On a plankton-sampling boat, the net's mouth hangs on a 20 mm square arm that swings about a hinge. Two side plates link arm, hinge and actuator, and this is the port one. From the hinge's axis, with the arm upright, the arm's centreline runs 74 mm ahead. The actuator's 20 mm wide rod eye sits 44 mm ahead and 58 mm up. Both pivots have 6 mm pins.

The arm's side has a 6.2 mm slot with M5 nuts, and flanged sleeves of 9.5 mm go under the screws. End stops on the arm stand 127 mm apart: below, a bracket on its side; above, a 4 mm pin through it, flush with its sides, which only a part inside the slot can meet. The arm must slide at least 60 mm between them when eased. The swing is 87° forward and up from 3° off upright, past a fixed block whose flat front lies 12 mm behind the hinge and ends 22 mm above it. The rod pulls 375 N on each plate. Make 25 a year for wet, salty use.

Everything acts in one plane, so this is a flat PETG plate, printed solid with the layers along the pull.

From its foot, 20 mm below the hinge's level, to the top of its upper key, 26 mm above, it takes up 46 mm between the stops. Its sloping edge rises further, to about 50 mm at the arm's back, but passes over the flush pin. Between stops 127 mm apart that leaves 81 mm of slide. Two screws, 20 mm apart, clamp it there, and keys in the slot keep it square and hold the nuts.

The fixed block shapes the rest. The tail round the hinge has a radius of 11.5 mm, which turns 0.5 mm clear of the block. A hollow with a 12 mm radius between hinge and rod eye takes the block's top edge when the arm is up; a straight edge there would strike it.

In that position the pull bends the neck. 21 mm from the hinge it is 25.8 mm deep and 5.6 mm thick: 375 x 21 / 621 = 13 MPa. On the arm the plate is 6 mm thick, so both eyes get 0.4 mm of side play.

The model, in CadQuery:

```python
"""Port lift plate."""

import math

import cadquery as cq

LEAD_IN = 0.5
PROFILE = 20
HALF = PROFILE / 2
KEY_W, KEY_H = 5.8, 1.4  # printed keys that enter a slot
ARM_X, ARM_LEN, ARM_SCREWS = -74, 155, (12, -8)
ROD_PIN = (-44, 58)
PLATE_T, LOBE_R, TAIL_R, NECK_R, PLATE_FOOT, PLATE_KNEE = 6, 11, 11.5, 12, -20, 26
PLATE_PAD, NUT_ROOM = 0.4, 3.1
PLATE_SLEEVE_HOLE = 9.7
PIN_HOLE = 6.2


def keyed_plate(outline, ends, screws):
    """A side plate on z = 0. Its pad lies on a profile, whose slot runs along y, and gives the actuator's eye its side play.
    Keys enter the slot on both sides of each screw's nut, and keep it in its place."""
    stops = [ends[0], *(at + s * NUT_ROOM for at in sorted(screws) for s in (-1, 1)), ends[1]]
    beside_pad = (
        cq.Workplane("XY", origin=(ARM_X + HALF, 0, PLATE_T - PLATE_PAD))
        .box(ARM_LEN, ARM_LEN, 2 * PLATE_PAD, centered=(False, True, False))
    )
    plate = outline.cut(beside_pad).faces("<Z").edges().chamfer(LEAD_IN)
    for a, b in zip(stops[::2], stops[1::2]):
        key = (
            cq.Workplane("XY", origin=(ARM_X, (a + b) / 2, PLATE_T))
            .box(KEY_W, b - a, KEY_H, centered=(True, True, False))
        )
        plate = plate.union(key)
    sleeves = (
        cq.Workplane("XY")
        .pushPoints([(ARM_X, at) for at in screws])
        .circle(PLATE_SLEEVE_HOLE / 2)
        .extrude(PLATE_T + KEY_H)
    )
    return plate.cut(sleeves)


def make_starboard_lift_plate():
    """About the hinge. The neck clears the fixed block when the arm is up."""
    front, neck = ARM_X - HALF + 1, ROD_PIN[0] + LOBE_R
    turn = math.radians(50)
    lobe = (ROD_PIN[0] - LOBE_R * math.sin(turn), ROD_PIN[1] + LOBE_R * math.cos(turn))
    outline = (
        cq.Workplane("XY")
        .moveTo(0, -TAIL_R)
        .lineTo(ARM_X + HALF, PLATE_FOOT)
        .lineTo(front, PLATE_FOOT)
        .lineTo(front, PLATE_KNEE)
        .lineTo(*lobe)
        .threePointArc((ROD_PIN[0], ROD_PIN[1] + LOBE_R), (neck, ROD_PIN[1]))
        .lineTo(neck, TAIL_R)
        .lineTo(0, TAIL_R)
        .threePointArc((TAIL_R, 0), (0, -TAIL_R))
        .close()
        .pushPoints([(0, 0), ROD_PIN])
        .circle(PIN_HOLE / 2)
        .extrude(PLATE_T)
        .edges(cq.selectors.NearestToPointSelector((neck, TAIL_R, PLATE_T / 2)))
        .fillet(NECK_R)
        .edges("|Z and <X")
        .fillet(5)
    )
    return keyed_plate(outline, (PLATE_FOOT + 1, PLATE_KNEE), ARM_SCREWS)


plate = make_starboard_lift_plate()

result = plate.mirror("XY")
```
